- Rocking lever in a hand plane: turns the level travel of a depth wheel into sliding of the cutter on its 45° bed.
- Datum: the axis of its 3 mm pivot pin, in a slot 7 mm wide in the iron frame.
- Wheel: its level axis is 18.46 mm straight below. Its groove is 6.2 mm wide, with a 10.5 mm neck between 14.5 mm shoulders, and moves 4.76 mm each way.
- Cutter: a 2 mm plate with a window 5 mm long and 11 mm wide. Its mid-plane is 12.5 mm from the pivot, square to the bed, up and forward at 45°.
- A rivet head lies 15.8 mm from the pivot on that side.
- Forced: 1,400 N at the wheel, 2,070 N at the cutter.
- 8,000 a year. Oiled, indoors.

The neighbours fix both arms, 18.46 and 12.5 mm, and the 135° between them. What is left is to make them strong in little room. The shape is forked, thin and bent, so it is investment cast in 42CrMo4. The pivot is drilled to 3.1 mm, and the piece is hardened and tempered to 32 HRC.

The body is 6.6 mm thick in the 7 mm slot. The fork's arms are 3.5 mm thick and 11.2 mm apart, astride the 10.5 mm neck. They end in 5.9 mm rounds, which keep the same small play in the 6.2 mm groove as the yoke tilts. The lug ends in a 4.6 mm round in the 5 mm window for the same reason.

Forced, the fork is worst where it divides: 1,400 N × 7 mm on about 17 mm³ gives roughly 570 MPa, and the lug's root sees about as much. Soft steel would bend there; tempered, this steel holds. The stem widens toward the hub, where the moment grows.

The model, in OpenSCAD:

```openscad
// Yoke.

$fn = 96;

BED_ANGLE = 45;
STUD_Z = 42;
YOKE_U = 97;
YOKE_W = -11.5;
PIN_EYE = 3.1;
YOKE_T = 6.6;
YOKE_HUB_R = 3.8;
FORK_END_D = 5.9;
FORK_GAP = 11.2;
FORK_ARM = 3.5;
LUG_REACH = 12.5;
LUG_D = 4.6;
STEM_KNEE = 4.5;  // the stem is as deep as the hub down to its knee
STEM_L = 10;

// A point of the bed as [x, z] from the cutting edge.
function level(u, w) = [
    u * cos(BED_ANGLE) - w * sin(BED_ANGLE),
    u * sin(BED_ANGLE) + w * cos(BED_ANGLE)
];

YOKE_Z = level(YOKE_U, YOKE_W)[1];
FORK_REACH = YOKE_Z - STUD_Z;

outer = FORK_GAP / 2 + FORK_ARM;
arch = 3 - FORK_REACH;

// An upright slot, round at both ends.
module slot(length, d) {
    hull()
        for (s = [-1, 1])
            translate([0, s * (length - d) / 2])
                circle(d = d);
}

// Side view, x and z.
module profile() {
    stem = [
        [FORK_ARM / 2, -FORK_REACH], [FORK_ARM / 2, -STEM_L],
        [YOKE_HUB_R, -STEM_KNEE], [YOKE_HUB_R, 0]
    ];
    lug = [level(-3, 0), level(3, 0), level(1.9, LUG_REACH), level(-1.9, LUG_REACH)];

    circle(r = YOKE_HUB_R);
    polygon(concat(stem, [for (i = [len(stem) - 1 : -1 : 0]) [-stem[i][0], stem[i][1]]]));
    translate([0, -FORK_REACH])
        circle(d = FORK_END_D);
    polygon(lug);
    translate(level(0, LUG_REACH))
        circle(d = LUG_D);
}

module gap() {
    translate([0, arch - FORK_REACH])
        slot(2 * FORK_REACH + FORK_GAP, FORK_GAP);
}

// Front view, y and z.
module front() {
    difference() {
        union() {
            translate([0, arch - FORK_REACH])
                slot(2 * FORK_REACH + 2 * outer, 2 * outer);
            polygon([
                [-YOKE_T / 2, -FORK_REACH], [YOKE_T / 2, -FORK_REACH],
                [YOKE_T / 2, YOKE_HUB_R], [LUG_D / 2, 6], [LUG_D / 2, LUG_REACH],
                [-LUG_D / 2, LUG_REACH], [-LUG_D / 2, 6], [-YOKE_T / 2, YOKE_HUB_R]
            ]);
        }
        gap();
    }
}

// About its pin, with the fork hanging down and the lug square to the bed.
module yoke_casting() {
    intersection() {
        rotate([90, 0, 0])
            linear_extrude(height = 2 * (outer + 1), center = true)
                profile();
        rotate([90, 0, 90])
            linear_extrude(height = 2 * LUG_REACH, center = true)
                front();
    }
}

module pin_eye() {
    rotate([90, 0, 0])
        cylinder(d = PIN_EYE, h = 2 * YOKE_T, center = true);
}

difference() {
    yoke_casting();
    pin_eye();
}
```
